The rear of each machine cabinet, 1,000 mm wide, needs a cover that a fitter can lift off and stand aside to reach the wiring, without tools and without room to swing anything. Widths are from the cabinet's middle, heights from the floor.

Two upright 4 mm pins stand 300 mm either side of the middle, 11 mm behind the frame. Their lugs end at 568.5 mm and the pins rise 4 mm above them. A magnet in the middle, 124 mm up, ends 16.5 mm behind the frame. Two snap-in pulls are to be fitted, with bodies 78 × 30 mm. The cabinet holds 230 V wiring, so an M5 earth stud, 10 mm long, is to be welded to the inside of the skin, 300 mm up and 413 mm from the middle, on the right as seen from behind. A lead joins it to the frame. The deck's underside is at 584 mm and the frame's lower edge at 100 mm. Indoors, no load but its own weight; 48 a year.

Lift-off means that the panel should hang by its own weight and need only a light hold at the foot. Its top rim rests on the two lugs, with the left pin, as seen from behind, in a 4.5 mm hole and the right one in a slot of 4.5 × 8 mm along the rim. Lifting it 5 mm clears the pins, and nothing overhangs it. The bottom rim has no holes, because the magnet simply pulls on the skin.

Two round 4.2 mm holes would allow the pins' spacing to be only 0.2 mm out, and paint takes up most of that, while welded lugs can stray by a millimetre each. The hole and the slot allow 2.25 mm either way, enough for both lugs and the paint.

The magnet calls for steel: 1.5 mm DC01, laser-cut and bent into a pan of 960 × 464 mm with 14 mm rims. Without rims a sheet this wide would bow when carried. It weighs about 5.6 kg. The seat of the earth stud is kept free of paint. The stud's lead is drawn less than 200 mm long, too short for the panel to stand aside unless its nut is undone. Beside the opening, the panel's stud is about 1 m from the frame's, so the wiring's designer is asked for a lead 1.2 m long, with which the earth stays on.

The cut-outs for the pulls lie flat, 660 mm apart and 59 mm below the top edge. Two hands then lift evenly and above the panel's centre of gravity, so its foot hangs down while the holes are guided onto the pins.

The part in build123d (millimetres):

```python
"""Back panel. The origin is the middle of its outer face, 338 above the floor and 18 behind the frame; +y points to the frame."""

from collections import namedtuple
from build123d import *

class Span(namedtuple("Span", "x0 x1 y0 y1 z0 z1")):
    """The faces of a block; x, y, z are its middle and w, d, h its sizes."""
    x = property(lambda s: (s.x0 + s.x1) / 2)
    y = property(lambda s: (s.y0 + s.y1) / 2)
    z = property(lambda s: (s.z0 + s.z1) / 2)
    w = property(lambda s: s.x1 - s.x0)
    d = property(lambda s: s.y1 - s.y0)
    h = property(lambda s: s.z1 - s.z0)


def centred(width, y0, y1, z0, z1):
    return Span(-width / 2, width / 2, y0, y1, z0, z1)


def upright(width, depth, z0, z1):
    return centred(width, -depth / 2, depth / 2, z0, z1)


UP = (0, 0, 1)
DOWN = (0, 0, -1)
RIGHT = (1, 0, 0)
BACK = (0, 1, 0)
SIDES = (-1, 1)
CUT = Mode.SUBTRACT
CABINET = 1000
SKIN = 1.5
PAN_DEPTH = 14
PAN_EDGE = 20
PAN_Z0 = 106
PAN_Z1 = 570
BACK_W = CABINET - 2 * PAN_EDGE
PAN_H = PAN_Z1 - PAN_Z0
PIVOT_IN, HINGE_PIN, HANGER_X = PAN_DEPTH / 2, 4, 300  # concealed pivots
PIN_PLAY, PIN_SLOT = 0.5, 8  # one pin stands in a slot of this length, as the welded lugs can stray
PULL_BODY = upright(30, 78, -12, 0)
BACK_PULL = (330, 173)


def facing(at, way, x_dir=None):
    """The place at a point whose z points along way."""
    return Location(Plane(at, x_dir=x_dir or (BACK if abs(tuple(way)[0]) > 0.9 else RIGHT), z_dir=way))


def across(axis, level):
    """The sketch plane square to an axis: (y, z) for X, (x, z) for Y, (x, y) for Z."""
    return {"X": Plane.YZ.offset(level), "Y": Plane.XZ.offset(-level), "Z": Plane.XY.offset(level)}[axis]


def prism(axis, outline, start, end, mode=Mode.ADD):
    """Sketches an outline of corners (u, v) or (u, v, radius) and extrudes it along an axis."""
    with BuildSketch(across(axis, start)) as sketch:
        with BuildLine():
            Polyline(*[corner[:2] for corner in outline], close=True)
        make_face()
        for u, v, radius in (corner for corner in outline if len(corner) > 2 and corner[2]):
            fillet(sketch.vertices().sort_by_distance((u, v, 0))[0], radius)
    extrude(sketch.sketch, amount=end - start, dir={"X": RIGHT, "Y": BACK, "Z": UP}[axis], mode=mode)


def block(span, mode=Mode.ADD, r=0, axis="Z", bevel=0):
    """A block; its edges along the axis are rounded by r or bevelled."""
    middle, size, start, length, way = {"X": ((span.y, span.z), (span.d, span.h), span.x0, span.w, RIGHT),
                                        "Y": ((span.x, span.z), (span.w, span.h), span.y0, span.d, BACK),
                                        "Z": ((span.x, span.y), (span.w, span.d), span.z0, span.h, UP)}[axis]
    with BuildSketch(across(axis, start)) as sketch:
        with Locations(middle):
            Rectangle(*size)
        if r:
            fillet(sketch.vertices(), r)
        if bevel:
            chamfer(sketch.vertices(), bevel)
    extrude(sketch.sketch, amount=length, dir=way, mode=mode)


def boss(d, length, way, *points, mode=Mode.ADD):
    """Cylinders that start at the points and run along way."""
    with Locations(*[facing(at, way) for at in points]):
        Cylinder(d / 2, length, align=(Align.CENTER, Align.CENTER, Align.MIN), mode=mode)


def bore(d, depth, way, *points):
    boss(d, depth, way, *points, mode=CUT)


def beside(line, gap):
    """The line that runs a gap to the left of an open line, with the way each corner turns (1 left, -1 right, 0 at the ends)."""
    ways = [(Vector(b[:2]) - Vector(a[:2])).normalized() for a, b in zip(line, line[1:])]
    out = []
    for corner, a, b in zip(line, ways[:1] + ways, ways + ways[-1:]):
        shift, turn = (a + b) * (gap / (1 + a.dot(b))), a.cross(b).Z
        out.append((corner[0] - shift.Y, corner[1] + shift.X, (turn > 1e-6) - (turn < -1e-6)))
    return out


def folded(axis, line, thickness, start, end):
    """Sheet that lies to the left of a line. A bend's inner radius is the corner's third number, or one thickness."""
    near, far = [], []
    for corner, (u, v, turn) in zip(line, beside(line, thickness)):
        inner = corner[2] if len(corner) > 2 else thickness
        near.append((*corner[:2], abs(turn) * (inner + thickness * (turn > 0))))
        far.append((u, v, abs(turn) * (inner + thickness * (turn < 0))))
    prism(axis, near + far[::-1], start, end)


def pan(width):
    """The face lies on y = 0 and the four rims point to +y."""
    for axis, long, wide in (("Z", width, PAN_H), ("X", PAN_H, width)):
        line = [(-long / 2, PAN_DEPTH), (-long / 2, 0), (long / 2, 0), (long / 2, PAN_DEPTH)]
        folded(axis, line if axis == "Z" else [(v, u) for u, v in reversed(line)], SKIN, -wide / 2 + 3 * SKIN, wide / 2 - 3 * SKIN)


def pull_window(x, z, wide, high):
    block(Span(x - wide / 2 - 0.1, x + wide / 2 + 0.1, 0, SKIN, z - high / 2 - 0.1, z + high / 2 + 0.1), CUT)


def rim_slot(x, long, wide):
    """A round-ended slot along the top rim."""
    with BuildSketch(across("Z", PAN_H / 2 - SKIN)) as sketch:
        with Locations((x, PIVOT_IN)):
            SlotOverall(long, wide)
    extrude(sketch.sketch, amount=SKIN, dir=UP, mode=CUT)


with BuildPart() as piece:
    pan(BACK_W)
    for side in SIDES:
        pull_window(side * BACK_PULL[0], BACK_PULL[1], PULL_BODY.d, PULL_BODY.w)
    bore(HINGE_PIN + PIN_PLAY, SKIN, DOWN, (-HANGER_X, PIVOT_IN, PAN_H / 2))
    rim_slot(HANGER_X, PIN_SLOT, HINGE_PIN + PIN_PLAY)

result = piece.part
```
